Cover for a small robot arm that moves in two directions, so keep it light. x is from the arm's middle, y from the back of its 60 x 60 mm front plate, z from that plate's lower edge.

- The arm's head and tail plate are 57 wide, with tops at z = 57. M3 threads in their flanks at z = 46: head y = 6 left, 6 and 25 right; tail y = 197 left.
- A motor at the tail fills x = 0 to 28 and z = 22 to 50, and ends at y = 232.
- A mast rises through the top at y = 34, filling x = -15.5 to 1. A stop plate on its upper end, x = -18 to 0 and 9 mm deep in y, sinks below the cover's top when the mast is down.
- Five leads enter at the rear through a bushing for a 14 mm hole.
- The arm slides over a plate at z = -6, and past a fixed duct at x = 32 near its rear half.

150 a year.

The cover rides on the arm, so weight decides the metal. In 1.5 mm aluminium it weighs about 175 g before paint; steel would add some 337 g. One sheet is laser cut, bent into a channel open below, with a rear flap folded down, and painted.

It is 60 mm high, to match the front plate, but 60.4 wide. At 60 it would be 57 mm wide inside, no more than the head, and some 0.07 mm of paint on each wall would leave it 0.14 mm too narrow. At 57.4 inside it has 0.26 mm to spare after paint, and stands only 0.2 mm proud of the front plate on each side. At 234 mm long, its rear flap clears the motor by 0.5 mm.

The opening in the top is 23 x 13 mm. That suits the stop plate, which needs more room than the mast, with at least 2 mm all round. The cable hole is at x = -16, beside the motor.

Four screws hold it. The rear one is on the left only: a 1.65 mm head on the right would pass the duct with only 0.15 mm to spare. The right rim is plain like the left: the head's flank behind it is solid and nothing passes there, so a notch would serve nothing.

The model, in FreeCAD:

```python
"""Arm cover. x is from the arm's middle; the brief's y = 0 and z = 0 lie at y = 367 and z = 264 here."""

import FreeCAD as App
import Part
from FreeCAD import Vector

T = 1.5  # sheet; every bend has an inside radius of one thickness
ARM_W = 60.4  # over the cover: 57.4 inside, for a head of 57 and the paint
ARM_Y = (365, 601)
ARM_Z = (264, 324)
HEAD_PLATE_T = 2
COVER_SCREW_Y = (373, 392, 564)
COVER_SCREW_Z = 310
HEAD_SLOT = (-19, 23)
MAST_Y = 401
RACK_T = 10
RAILS = {  # rail width, height, hole pitch; block height, gap, width, length, holes along and across, thread depth
    9: (9, 6.5, 20, 10, 2, 20, 28.9, 10, 15, 3),
    12: (12, 8, 25, 13, 3, 27, 45.4, 20, 20, 3.5),
    15: (15, 10, 40, 16, 4, 32, 58.8, 25, 25, 4),
}
CLEAR = {1.6: 1.8, 2.5: 2.9, 3: 3.4, 4: 4.5, 5: 5.5}
X, Y = Vector(1, 0, 0), Vector(0, 1, 0)
MAST_X = HEAD_SLOT[0] + RAILS[9][3]


def box(x0, x1, y0, y1, z0, z1):
    return Part.makeBox(x1 - x0, y1 - y0, z1 - z0, Vector(x0, y0, z0))


def channel(x, y0, y1, z0, z1, r):
    """A block from -x to x, its two long top edges rounded."""
    block = box(-x, x, y0, y1, z0, z1)
    edges = [e for e in block.Edges if e.BoundBox.ZMin > z1 - 0.01 and e.BoundBox.XLength < 0.01]
    return block.makeFillet(r, edges)


def corner(x, y0, y1, z0, z1, r):
    """A block from -x to x, its top edge at y1 rounded."""
    block = box(-x, x, y0, y1, z0, z1)
    edges = [e for e in block.Edges if e.BoundBox.ZMin > z1 - 0.01 and e.BoundBox.YMin > y1 - 0.01]
    return block.makeFillet(r, edges)


def hole(point, way, d, depth):
    """A hole from point, against way."""
    return Part.makeCylinder(d / 2, depth, point, way * -1)


COVER_SCREWS = [
    (Vector(s * ARM_W / 2, COVER_SCREW_Y[k], COVER_SCREW_Z), X * s) for s, k in ((-1, 0), (1, 0), (1, 1), (-1, 2))
]
ARM_PORT = Vector(-16, ARM_Y[1], 300)

w, (low, high) = ARM_W / 2, ARM_Z
start, end = ARM_Y[0] + HEAD_PLATE_T, ARM_Y[1]

cover = channel(w, start, end, low, high, 2 * T)
cover = cover.cut(channel(w - T, start - 1, end + 1, low - 1, high - T, T))

# A square flange, with a relief at each end
half = w - 3.5 * T
cover = cover.cut(box(-half - T, half + T, end - 3 * T, end + 1, high - T, high + 1))
flange = corner(half, end - 3 * T, end, low, high, 2 * T)
flange = flange.cut(corner(half + 1, end - 3 * T - 1, end - T, low - 1, high - T, T))
cover = cover.fuse(flange).removeSplitter()

mast = box(MAST_X - 11, MAST_X + RACK_T + 2, MAST_Y - 6.5, MAST_Y + 6.5, high - T - 1, high + 1)
mast = mast.makeFillet(1, [e for e in mast.Edges if e.BoundBox.ZLength > 1])
cover = cover.cut(mast)

for point, way in COVER_SCREWS:
    cover = cover.cut(hole(point, way, CLEAR[3], T))
cover = cover.cut(hole(ARM_PORT, Y, 14, T))

result = cover.removeSplitter()
Part.show(result)
```
